Riggers lift our cabinet air conditioner by M8 eyes, and any single eye must hold the whole unit: 560 N, straight up. Each eye screws into a steel boss of 22.2 mm diameter, which passes through a thin sheet roof. I need the piece that ties the boss in under the roof and spreads its pull to the roof's walls.

The roof is a tray of 1.5 mm sheet, open downward and 117 mm deep from front to back over its walls. Measured from the outer face of the front wall, the boss's centre lies 23.5 mm back. It is 46.3 mm from the outer face of the nearer side wall. The underside is flat from 3 mm behind the front face to 114 mm, and from 3 mm inside the side face. Don't count on the roof sheet for strength.

Humid air passes below. There are two per unit, so 4,000 a year.

A flat plate under the roof is enough, because the pull presses it up against the sheet and the seams to the roof are not peeled. It is laser-cut from S235, and zinc-plated once the boss is welded in.

The plate acts as a beam between the roof's front and rear walls. With 560 N at 23.5 mm from one end of a 117 mm span, the moment is 560 × 23.5 × 93.5 / 117 ≈ 10,500 N mm. At 2.66 mm thick and 80 mm wide, less the hole, the section modulus is 57.5 × 2.66² / 6 = 68 mm³. That gives 155 MPa, and S235 yields at 235. The roof's own gauge of 1.52 mm would see about 475 MPa.

The length of 106 mm nearly fills the flat without touching the bends. The hole is 22.5 mm, a close fit for welding, and sits 35 mm off the plate's middle, where the boss is.

CAD program (FreeCAD, mm):

```python
"""Lifting doubler. It lies under the roof, and spreads the lifting boss's pull to the roof's walls; z = 0 on its top, x = 0 on the boss's axis.
The front is toward -y: the outer face of the roof's front wall lies on y = -118.5."""

import FreeCAD as App
import Part
from FreeCAD import Vector

DUCT_DEPTH = 120
LIFT_NUTS = [(x, -95) for x in (-180, 180)]
LIFT_D = 22.225
LIFT_PLAY = 0.3
DOUBLER_W, DOUBLER_D, DOUBLER_T = 80, 106, 2.66

corner = Vector(-DOUBLER_W / 2, -DUCT_DEPTH / 2 - DOUBLER_D / 2, -DOUBLER_T)
doubler = Part.makeBox(DOUBLER_W, DOUBLER_D, DOUBLER_T, corner)
upright = [e for e in doubler.Edges if abs(e.CenterOfMass.z + DOUBLER_T / 2) < 1e-6]
doubler = doubler.makeFillet(5, upright)

hole = Part.makeCylinder((LIFT_D + LIFT_PLAY) / 2, DOUBLER_T + 2, Vector(0, LIFT_NUTS[0][1], -DOUBLER_T - 1))
doubler = doubler.cut(hole)

result = doubler
Part.show(result)
```
